- Tightens a main cable clamp in a motor soft starter. Each starter has six, so 120,000 are needed a year.
- It runs in a steel cage, 12.6 mm wide inside, whose 7.5 mm thick roof is tapped M10 x 1.
- It carries a shoe 2.5 mm thick, with a 6.2 mm hole countersunk at 80° to 8.6 mm on the cable side. It must turn in the shoe, press it down and lift it again; nothing may stand out toward the cable.
- Measured from the roof's inner face, the shoe's front travels from 0 to 22 mm inward. With the clamp fully open, a fixed plastic stop lies 27 mm outward.
- The key enters through a 5 mm hole in that stop.
- Tightening torque is 9 N m, which presses with about 6.3 kN. Loosened as hard against the roof, the shoe is pulled with about 5.1 kN.
- Cables start at 2.1 mm across; none may slip past the screw.

Travel sets the length. With the shoe 22 mm inside the cage, a 26.5 mm thread still has 4.5 mm in the roof. With the shoe drawn up to the roof, the same screw ends 0.5 mm short of the plastic stop.

The 10 mm thread leaves 1.3 mm on each side in the cage, too little for a 2.1 mm cable.

The socket takes a 4 mm key and is 7 mm deep. A 5 mm key measures 5.8 mm over its corners and would not pass the 5 mm hole.

The screw's shoulder presses the shoe. A 6 mm pin goes through it and is riveted out to 8 mm in the countersink, ending 0.2 mm below the cable face. Lifting loads the pin with 5,100 N / 28.3 mm² = 180 MPa.

At 120,000 a year, cold heading forms pin and socket without chips, and the thread is rolled. The 23MnB4 steel is hardened at thread and socket, while the pin stays soft for riveting. Zinc protects it.

CAD program (FreeCAD, mm):

```python
"""Clamp screw. M10 x 1: it leaves 1.3 beside it in the cage, where no cable gets past.

z = 0 is the shoulder, which rests on the shoe's front; Z points outward, to the key.
"""

import math
import FreeCAD as App
import Part
from FreeCAD import Vector

SCREW_D = 10
SCREW_L = 26.5
PIN_D = 6
PIN_L = 2.3
RIVET_D = 8
RIVET_CONE = 80
SOCKET_AF, SOCKET_DEPTH = 4.06, 7  # for the 4 mm key of ISO 2936

riveted = True

pin = Part.makeCylinder(PIN_D / 2, PIN_L, Vector(0, 0, -PIN_L))
rivet_top = RIVET_D / 2 - PIN_L * math.tan(math.radians(RIVET_CONE / 2))
rivet = Part.makeCone(RIVET_D / 2, rivet_top, PIN_L, Vector(0, 0, -PIN_L))
pin = pin.fuse(rivet).removeSplitter()
if not riveted:  # the plain pin of the same volume
    length = pin.Volume / (math.pi * PIN_D**2 / 4)
    pin = Part.makeCylinder(PIN_D / 2, length, Vector(0, 0, -length))

screw = pin.fuse(Part.makeCylinder(SCREW_D / 2, SCREW_L)).removeSplitter()

corner = SOCKET_AF / 2 / math.cos(math.radians(30))
points = [
    Vector(corner * math.cos(math.radians(a)), corner * math.sin(math.radians(a)), SCREW_L)
    for a in range(0, 360, 60)
]
hexagon = Part.Face(Part.makePolygon(points + points[:1]))
screw = screw.cut(hexagon.extrude(Vector(0, 0, -SOCKET_DEPTH)))

result = screw
Part.show(result)
```
